On the side of a robot's lower arm a 37 mm cable bundle lies in an open channel 56 mm wide and 16 mm deep, and it needs guarding from sheet edges and knocks as the arm swings past a press. Four Ø26 posts with M6 threads stand round the channel in a rectangle of 104 × 216 mm, their tops 46 mm above the channel's floor and 30 mm above the arm's side. The guard must come off quickly for cable work in an oily workshop; 400 are needed a year.

The posts already hold the guard above the bundle, 46 mm over the channel's floor against 37 mm of cable. So it is one plate, laser cut from S235, folded down along its two long sides and powder coated.

A flat plate would leave the long sides unguarded: the bundle stands at least 21 mm out of its channel, and a sheet's edge could slip in through the 30 mm between plate and arm. So each long side has a flange between its two posts, 180 mm long and folded 25 mm down toward the arm, with its outside flush with the plate's 136 mm width. That leaves 5 mm open over the arm's side and 5 mm before each post, so that the flange clears the rough casting. A slit at each end of the bend lets the flange fold without tearing the plate.

The cover measures 136 × 250 mm, which covers the posts with 3 to 4 mm to spare all round and leaves no post edge for a sheet to catch on. Corners of 16 mm radius follow the round posts and don't snag sleeves or hoses. At 3.04 mm the steel stands up to a knock across the 216 mm between posts. Four 6.6 mm holes take M6 screws, so one key takes the cover off. Both ends stay open, and the bundle can enter and leave without a grommet.

The model, in OpenSCAD:

```openscad
// Arm cover.

$fn = 96;

CLEARANCE = 6.6;  // M6
SHEET = 3.04;
eps = 0.01;

ARM_COVER_W = 136;
ARM_COVER_L = 250;
ARM_FLANGE_L = 180;  // folded toward the arm; they end 5 short of the posts and of the arm's side
ARM_FLANGE_H = 25;
COVER_POSTS = [for (x = [-52, 52], y = [-108, 108]) [x, y]];
CORNER_R = 16;

// The section through both flanges, with an inside radius of one thickness; z = 0 is the tops of the posts
side = ARM_COVER_W / 2;
inside = ARM_COVER_W / 2 - SHEET;
tip = -ARM_FLANGE_H;

// A section with a flat bottom and two rounded top corners.
module arch(half, bottom, top, radius) {
    hull() {
        for (x = [-1, 1] * (half - radius))
            translate([x, top - radius])
                circle(radius);
        translate([-half, bottom])
            square([2 * half, top - radius - bottom]);
    }
}

module bent() {
    difference() {
        arch(side, tip, SHEET, 2 * SHEET);
        arch(inside, tip - eps, 0, SHEET);
    }
}

module plate() {
    linear_extrude(SHEET)
        difference() {
            offset(r = CORNER_R)
                square([ARM_COVER_W - 2 * CORNER_R, ARM_COVER_L - 2 * CORNER_R], center = true);
            for (spot = COVER_POSTS)
                translate(spot)
                    circle(d = CLEARANCE);
            // room for each bend, and for a slit as wide as the sheet is thick at either end of it
            for (x = [-side, side])
                translate([x, 0])
                    square([6 * SHEET, ARM_FLANGE_L + 2 * SHEET], center = true);
        }
}

union() {
    plate();
    rotate([90, 0, 0])
        linear_extrude(ARM_FLANGE_L, center = true)
            bent();
}
```
